Under the foam float of a sea buoy, a plate holds the float up against the deck, always wet and as light as can be. Its datum is the pole's axis: the pole is 152.4 mm across, with a 12.7 mm round key along it at heading 0° that reaches out to 88.9 mm radius. A sleeve of 171.5 mm and four upright ribs, out to 420 mm radius at 45°, 135°, 225° and 315°, are welded underneath. The key comes down from above and ends inside the plate, 4 mm over its underside, so it clears the sleeve. Over each rib, centred at 360 mm radius, a pad bears down with up to 4 kN. Two M12 screws lift it, 27 mm to each side of the rib's line. Two sliding pins of 10 mm guide it, in line with the screws: seen from above, 40 mm farther out on the anticlockwise side and 40 mm farther in on the other. A guard ring 1,040 mm across hangs from eight M10 screws at 495 mm radius, the first at 22.5°. Six plates a year.

All the load comes in on four lines, over the ribs, and the guard needs only a rim. So the plate is a wheel: a hub to 150 mm radius, four spokes 84 mm wide and a rim from 470 to 520 mm. The four windows take out about 50 kg, and their corners are rounded to 30 mm.

It is plasma-cut from 12.7 mm stainless plate. That thickness gives the M12 jack screws a full diameter of thread in the plate itself, and the guard's M10 screws are tapped in too. The spokes leave 9 mm of metal beside the jack threads. The pins slide in 11 mm holes. The holes for screws and pins, 24 in all, are drilled: they are narrower than the plate is thick, and plasma would leave them tapered and hard to tap.

The middle hole is 158 mm, with a 20 mm notch for the key, so the plate slides along a painted pole without catching.

CAD program (build123d, mm):

```python
"""Support plate."""

import math
from build123d import *

PLATE = {1.5: 1.52, 2: 2.28, 5: 4.76, 6: 6.35, 8: 7.94, 10: 9.53, 12: 12.7, 16: 15.88, 19: 19.05, 32: 31.75, 38: 38.1}
CLEARANCE = {3: 3.4, 4: 4.5, 5: 5.5, 6: 6.6, 8: 9, 10: 11, 12: 13.5, 16: 17.5, 20: 21}
FLOAT_HOLE, POLE_HOLE = 154, 158  # over the painted pole: in the float's own parts, and in welded plates like this one
KEY_D, KEYWAY_W = 12.7, 16  # keeps the float and this plate from turning, with room for its welds, paint and bow
POLE_D = 152.4
KEY_R = (POLE_D + KEY_D) / 2
SUPPORT_D = 1040
SUPPORT_T = PLATE[12]
JACK_R = 360
JACK_Y = 27
PAD_GUIDE_X, PAD_GUIDE = 40, (10, 40)  # two shoulder screws slide in the support plate: they keep the pad level and captive
HUB_R, RIM_R, SPOKE_W, WINDOW_R = 150, 470, 84, 30
RIB_ANGLES = (45, 135, 225, 315)
GUARD_BOLTS = 8
GUARD_BOLT_R = 495


def polar(r, angle, z=0):
    return Vector(r * math.cos(math.radians(angle)), r * math.sin(math.radians(angle)), z)


def keyed_hole(more=0, d=FLOAT_HOLE):
    with BuildSketch() as hole:
        Circle(d / 2 + more)
        SlotCenterPoint((KEY_R / 2, 0), (KEY_R, 0), KEYWAY_W + 2 * more)
    return hole.sketch


GUARD_HOLES = [polar(GUARD_BOLT_R, (k + 0.5) * 360 / GUARD_BOLTS) for k in range(GUARD_BOLTS)]
JACK_HOLES = [Vector(JACK_R, y).rotate(Axis.Z, a) for a in RIB_ANGLES for y in (-JACK_Y, JACK_Y)]
PAD_GUIDES = [Vector(PAD_GUIDE_X, JACK_Y) * side for side in (-1, 1)]
PAD_GUIDE_HOLES = [(p + (JACK_R, 0)).rotate(Axis.Z, a) for a in RIB_ANGLES for p in PAD_GUIDES]

with BuildSketch() as windows:
    Circle(RIM_R)
    Circle(HUB_R, mode=Mode.SUBTRACT)
    for angle in RIB_ANGLES[:2]:
        Rectangle(SUPPORT_D, SPOKE_W, rotation=angle, mode=Mode.SUBTRACT)
    fillet([v for v in windows.vertices() if abs(v.Y) > 1], WINDOW_R)
with BuildPart() as plate:
    with BuildSketch():
        Circle(SUPPORT_D / 2)
        add(keyed_hole((POLE_HOLE - FLOAT_HOLE) / 2), mode=Mode.SUBTRACT)
        add(windows.sketch, mode=Mode.SUBTRACT)
        with Locations(*JACK_HOLES):
            Circle(12 / 2, mode=Mode.SUBTRACT)
        with Locations(*PAD_GUIDE_HOLES):
            Circle(CLEARANCE[PAD_GUIDE[0]] / 2, mode=Mode.SUBTRACT)
        with Locations(*GUARD_HOLES):
            Circle(10 / 2, mode=Mode.SUBTRACT)
    extrude(amount=SUPPORT_T)

result = plate.part
```
